The cap closes a hand-held pipette, carries its setting wheel and hangs on the index finger. Datum: top face and wheel axis, mm.
- Handle rim: 34 wide, 18 forward, 25 back, 1.8 down (3.6 in front, 2.05 at the back).
- 1.7 screws: from behind at x ±10, 9.7 down, through a 2 mm gap centred 3.5 back; from above at ±7.9, 16.8 back.
- Wheel, 22.6 across, and M6 x 0.75 column seat 3.5 up, within 8.8 diameter.
- Wheel bosses, 4.4 across, 35.3° either side of front at radius 7.8: stop at ±25°, 5 N at the rim.
- Two torsion springs, 742° of coil, the tighter of 0.7 wire and 9.3 inside at rest and wound only after the wheel's first 8°, arms 20° either side of rear: anchor inside radius 7.8.
- Board 3 down, screws at x ±7.8; USB passage 8.6 x 3.6, 15.6 back, mouth 5.2 up.
- Socket cover: lid 10.9 x 6.1 inside; neck 2 across, 1.5 long, 22 back.
- Carries 1.2 N; 70% ethanol; 10,000 yearly.

Wheel, springs, board and socket all locate on this one part, so it is moulded in PC-ABS, with an unscrewing core for the column's thread.

A boss 8.8 mm across and 3.5 mm high carries wheel and column and leaves the springs 0.25 mm all round at rest. At the wheel's stop the tighter one, 10 mm in mean diameter, has wound in by 25 - 8 = 17° to 10 x 742 / 759 - 0.7 = 9.08 mm inside, which leaves only 0.14 mm. Behind the boss a shoulder between radius 6.2 and 7.5 mm anchors their arms.

Two 3.6 mm posts at the sides stop the wheel. A boss touches a post when their centres are 29.7° apart, so the turn is 90 - 35.3 - 29.7 = 25°. The stop force is 5 x 11.3 / (7.8 x cos 14.9°) = 7.5 N. Even at the post's top this bends its foot with only 7.5 x 3.5 / 4.5 = 5.8 MPa. The posts continue below the deck and take the board's screws.

The socket's hood clears the wheel by 15.6 - 3.3 - 11.3 = 1 mm, and the cover's lid grips its outside. The finger hook is 3 mm thick and curves down. The two screws from above are near its root, where the finger's lift arrives.

The model, in FreeCAD:

```python
"""Top cap."""

from math import cos, pi, radians, sin, tan
import FreeCAD as App
import Part
from FreeCAD import Vector

DRAFT = 0.6
FRONT, REAR, SIDES = -1, 1, (-1, 1)
HANDLE_Z = 214
HEAD_Z = 315.2
ROWS = [(0, 11.6, 11.6, 11.6, 2, -0.01), (10, 11.9, 13, 12.5, 2.3, 0), (20, 12.3, 14.3, 13.9, 2.7, 0), (30, 13, 15.2, 15.7, 3.1, 0),
        (40, 13.9, 15.7, 17.4, 3.4, 0), (50, 14.7, 16, 18.5, 3.7, 0), (60, 15, 16, 18.8, 3.8, 0), (70, 14.9, 16, 18.7, 3.8, 0),
        (80, 14.4, 15.8, 18.5, 3.6, 0), (88, 14, 15.6, 18.6, 3.2, 0.02), (93, 14.1, 15.7, 19.6, 2.9, 0.05),
        (96.5, 15, 16.4, 21.8, 2.6, 0.08), (99.4, 17, 18, 25, 2.3, 0.1)]
SEAM = ROWS[-1][0]
SHELL_SCREWS, LUG_Y = [(9.1, 27), (10, 91.5)], (2.5, 4.5)  # x and height; faces of the clamped lugs
PILOT = 1.35
CLEAR = 1.9
CAP_RIM, CAP_DECK = HANDLE_Z + SEAM - HEAD_Z, -1.2
HOOK_Y, HOOK_R, HOOK_ANGLE, HOOK_T = 25.5, 21, 50, 3
HOOK_TOP = CAP_RIM + HOOK_T
CAP_SCREWS, CAP_SEAT = [(s * 7.9, 16.8) for s in SIDES], -0.8  # at the hook's root
ARBOR_D, ARBOR_H, WEB_Z = 8.8, 3.5, (4.4, 5.5)
COLUMN_THREAD = 6
ARM_ANGLE = 20
ARM_ROOM = 0.3
STOP_R = 7.8
STOP_D = 3.6
HEAD_BOARD_Z = -3
USB_Y = 15.6
USB_TOP = 5.2
HOOD, HOOD_DRAFT, USB_RIB_X = (11.4, 6.6, 2), 2, 5.25  # the cap's ribs press on the board beside the socket, the handle's bear it from below
ANCHOR_Y = 22
ANCHOR_D = 2
ANCHOR_L = 1.5


def lean(length):
    return length * tan(radians(DRAFT))


def mirrored(half):
    return half + [(-x, y, r) for x, y, r in half[::-1]]


def outline(corners, z, less):
    """The wire at z around the corners of (x, y, radius), drawn in by less."""
    points = [Vector(x, y, z) for x, y, _ in corners]
    bends = []
    for i, (_, _, r) in enumerate(corners):
        back = (points[i - 1] - points[i]).normalize()
        ahead = (points[(i + 1) % len(points)] - points[i]).normalize()
        inward = (back + ahead).normalize()
        centre = points[i] + inward * ((r or less) / inward.cross(back).Length)
        if r:
            start, end = [centre + (way * inward.dot(way) - inward).normalize() * (r - less) for way in (back, ahead)]
            bends.append([start, centre - inward * (r - less), end])
        else:
            bends.append([centre])
    edges = []
    for i, bend in enumerate(bends):
        edges.append(Part.makeLine(bends[i - 1][-1], bend[0]))
        if len(bend) == 3:
            edges.append(Part.Arc(*bend).toShape())
    return Part.Wire(edges)


def tapered(corners, z, height, taper, room=0):
    """A block that stands on z and narrows by taper; room is kept free around it."""
    less = height * tan(radians(taper))
    return Part.makeLoft([outline(corners, z, room), outline(corners, z + height, room + less)], True, True)


def pin(z, places, d, length, taper=0):
    """Round bosses or holes that stand on z and narrow by taper."""
    less = abs(length) * tan(radians(taper))
    axis = Vector(0, 0, 1 if length > 0 else -1)
    if taper:
        return [Part.makeCone(d / 2, d / 2 - less, abs(length), Vector(x, y, z), axis) for x, y in places]
    return [Part.makeCylinder(d / 2, abs(length), Vector(x, y, z), axis) for x, y in places]


def rib(z, places, size, length, taper=DRAFT):
    """Square ribs or slots that stand on z and narrow by taper."""
    (w, h), less = size, abs(length) * tan(radians(taper))
    solid = Part.makeWedge(-w / 2, 0, -h / 2, less - h / 2, less - w / 2, w / 2, abs(length), h / 2, h / 2 - less, w / 2 - less)
    solid.rotate(Vector(0, 0, 0), Vector(1, 0, 0), 90 if length > 0 else -90)
    return [solid.translated(Vector(x, y, z)) for x, y in places]


def lugs(z, screw, inner, outer, length):
    """Two lugs that hang from z and are clamped between the shells' bosses; screw is x and z of their holes."""
    x, hole = screw
    solids = rib(z, [(s * (inner + outer) / 2, sum(LUG_Y) / 2) for s in SIDES], (outer - inner, LUG_Y[1] - LUG_Y[0] + 2 * lean(z - hole)), -length)
    holes = [Part.makeCylinder(CLEAR / 2, 4, Vector(s * x, LUG_Y[1] + 1, hole), Vector(0, -1, 0)) for s in SIDES]
    return [solid.cut(holes) for solid in solids]


def section(side, z, half, front, rear, fullness, rise):
    """Points on the front or rear half of a rounded section, which leans in from the parting plane."""
    depth, n, rise = (front, fullness, rise) if side == FRONT else (rear, min(fullness, 2.5), min(rise, 0.01))
    points = []
    for k in range(17):
        c, s = cos(k * pi / 16), abs(sin(k * pi / 16))
        r = (abs(c) ** n + s ** n) ** (-1 / n)
        y = depth * r * s
        points.append(Vector((half - y * 0.02 * (n - 1.5)) * r * c, side * y, z - rise * y))
    return points


def lofted(side, rows):
    """A smooth half body through the rows, closed by flat faces."""
    surface = Part.BSplineSurface()
    surface.approximate(Points=[section(side, *row) for row in rows], DegMin=3, DegMax=3, Continuity=2, Tolerance=0.005,
                        ParamType="ChordLength")
    skin = surface.toShape()
    foot, *seams, top = sorted(skin.Edges, key=lambda e: e.CenterOfMass.z)
    chords = [Part.makeLine(edge.Vertexes[0].Point, edge.Vertexes[-1].Point) for edge in (foot, top)]
    rims = [foot, chords[0]], [top, chords[1]], [chords[0], seams[0], chords[1], seams[1]]
    shell = Part.Shell([skin] + [Part.Face(Part.Wire(rim)) for rim in rims])
    shell.sewShape()
    return Part.Solid(shell)


def wedge(z, inner, outer, angle, height):
    """A block behind the column, between two wires that lie at plus and minus angle."""
    corners = [(0, 0, 0)] + [(s * 20 * sin(radians(angle)), 20 * cos(radians(angle)), 0) for s in (1, -1)]
    block = tapered(corners, z, height, DRAFT, ARM_ROOM)
    block = block.common(Part.makeCone(outer, outer - lean(height), height, Vector(0, 0, z)))
    return block.cut(Part.makeCone(inner, inner + lean(height), height, Vector(0, 0, z)))


def bow(r, angle):
    """The point of the hook's bow at radius r and angle from the top."""
    return Vector(-12, HOOK_Y + r * sin(radians(angle)), CAP_RIM - HOOK_R + r * cos(radians(angle)))


_, half, front, rear, fullness, rise = ROWS[-1]
dome = [(CAP_RIM, half, front, rear, fullness, rise), (CAP_RIM + 0.7, half - 0.4, front - 0.4, rear - 0.4, fullness, rise),
        (-0.4, 14.5, 14.8, 20, 2.1, rise / 2), (0, 11.8, 11.8, 14, 2, 0)]
posts, (x, z) = [(s * STOP_R, 0) for s in SIDES], SHELL_SCREWS[1]

outer_r = HOOK_R + HOOK_T
tip = bow(HOOK_R + HOOK_T / 2, HOOK_ANGLE) + Vector(0, cos(radians(HOOK_ANGLE)), -sin(radians(HOOK_ANGLE))) * (HOOK_T / 2)
arcs = [Part.Arc(bow(HOOK_R, 0), bow(HOOK_R, HOOK_ANGLE / 2), bow(HOOK_R, HOOK_ANGLE)).toShape(),
        Part.Arc(bow(HOOK_R, HOOK_ANGLE), tip, bow(outer_r, HOOK_ANGLE)).toShape(),
        Part.Arc(bow(outer_r, HOOK_ANGLE), bow(outer_r, HOOK_ANGLE / 2), bow(outer_r, 0)).toShape()]
root = Part.makePolygon([Vector(-12, y, h) for y, h in [
    (HOOK_Y, HOOK_TOP), (19, HOOK_TOP), (12, CAP_RIM + 1), (12, CAP_RIM), (HOOK_Y, CAP_RIM)]])
hook = Part.Face(Part.Wire(arcs + root.Edges)).extrude(Vector(24, 0, 0))
hook = hook.common(tapered(mirrored([(11.5, 10, 0), (7, 44.5, 5.5)]), -20, 25, 1))

cap = lofted(FRONT, dome).fuse(lofted(REAR, dome)).removeSplitter()
cap = cap.fuse(hook).removeSplitter()
# hood of the USB micro-B socket
w, h, r = HOOD
hood = tapered(mirrored([(w / 2, USB_Y - h / 2, r), (w / 2, USB_Y + h / 2, r)]), CAP_DECK, USB_TOP - CAP_DECK, HOOD_DRAFT)
cap = cap.fuse([hood] + rib(CAP_DECK, [(s * USB_RIB_X, USB_Y) for s in SIDES], (1.2, 5), HEAD_BOARD_Z - CAP_DECK))
cap = cap.cut(Part.makeCone(13, 11, CAP_DECK + 6, Vector(0, 0, -6)))
cap = cap.cut(rib(USB_TOP, [(0, USB_Y)], (8.6, 3.6), -8, -DRAFT)).removeSplitter()

cap = cap.fuse(
    pin(0, [(0, 0)], ARBOR_D, ARBOR_H, DRAFT)
    + pin(0, posts, STOP_D, ARBOR_H, DRAFT)
    + pin(CAP_DECK, posts, STOP_D, HEAD_BOARD_Z - CAP_DECK)
    + [wedge(0, 6.2, 7.5, ARM_ANGLE, WEB_Z[0] - 0.15)]
    + lugs(CAP_DECK, (x, HANDLE_Z + z - HEAD_Z), 8.2, 11.8, 10.7)
).removeSplitter()

for holes in (
    pin(CAP_DECK, [(0, 0)], COLUMN_THREAD, 5),
    pin(HEAD_BOARD_Z, posts, PILOT + 0.05, 5, DRAFT),
    pin(CAP_SEAT, CAP_SCREWS, CLEAR, -2, -DRAFT),
    pin(CAP_SEAT, CAP_SCREWS, 3.5, 3, -DRAFT),
    pin(HOOK_TOP, [(0, ANCHOR_Y)], ANCHOR_D, -ANCHOR_L),
    pin(HOOK_TOP - ANCHOR_L, [(0, ANCHOR_Y)], ANCHOR_D + 1.4, -3, -DRAFT),
):
    cap = cap.cut(holes)

result = cap.removeSplitter()
Part.show(result)
```
